Guide rollers hang under a machine's table plate, each on a vertical stud. Something has to hold the roller's bearings at the right distance below the plate while the roller turns freely.

Heights are from the upper face of the top bearing, a 6004.

- Bearing: bore 20 mm; the inner ring is about 27 mm across, and only this ring may be touched.
- A circlip beside the ring leaves a radius of about 16 mm free, up to 1.75 mm.
- The roller, 70 mm across, turns around it and ends at 5.5 mm.
- Plate's underside at 30 mm, with a 30 mm hole that may lie 0.5 mm off the stud's axis.
- Stud: 20 mm, right through.
- The stud's screw clamps the stack with 20 kN. The roller adds up to 0.5 kN.
- 48 a year.

The two ends have opposite needs: a small face on the bearing and a wide one on the plate. The lower end is a nose 26 mm across, which stays on the inner ring and clears the circlip. It keeps that diameter for 7 mm, past the roller's upper face at 5.5 mm, and only then widens in a 45° cone.

The upper end is 40 mm across. It covers the plate's 30 mm hole and leaves a land of at least 4.5 mm all round, even with the stud 0.5 mm off centre.

The nose is the most loaded face. The bearing ring's own corner takes up to 1 mm all round its bore, so the two may touch only from 22 mm to 26 mm. That is 151 mm², so 20.5 kN gives 136 MPa, which 6061-T6 carries, as it yields at about 240 MPa. Nose, cone and bore are turned in one chucking, so the bearing face is square to the bore; the part is then faced to its 30 mm.

CAD program (build123d, mm):

```python
"""Roller spacer."""

from build123d import *

LEAD = 0.5  # lead-in of seats and shaft ends
STAND_H = 100
TRACK_T = 12
TRACK_Z = STAND_H + TRACK_T / 2
TABLE_Z = 148
STUD_D = 20
ROLLER_SPACER_D = 40
ROLLER_BEARING = (20, 42, 12)
RING_SHOULDER = 26  # bears on a 6004 inner ring only


def outline(corners, plane=Plane.XY):
    """A closed sketch through (u, v) corners; a third number rounds that corner."""
    with BuildSketch(plane) as sketch:
        Polygon(*[corner[:2] for corner in corners], align=None)
        for u, v, radius in (corner for corner in corners if len(corner) == 3):
            fillet(sketch.vertices().sort_by_distance((u, v, 0))[0], radius)
    return sketch.sketch


r, nose, wide, length = STUD_D / 2, RING_SHOULDER / 2, ROLLER_SPACER_D / 2, TABLE_Z - TRACK_Z - ROLLER_BEARING[2]
with BuildPart() as spacer:
    revolve(outline([(r, LEAD), (r + LEAD, 0), (nose, 0), (nose, wide - nose), (wide, 2 * (wide - nose)), (wide, length), (r, length)], Plane.XZ), Axis.Z)

result = spacer.part
```
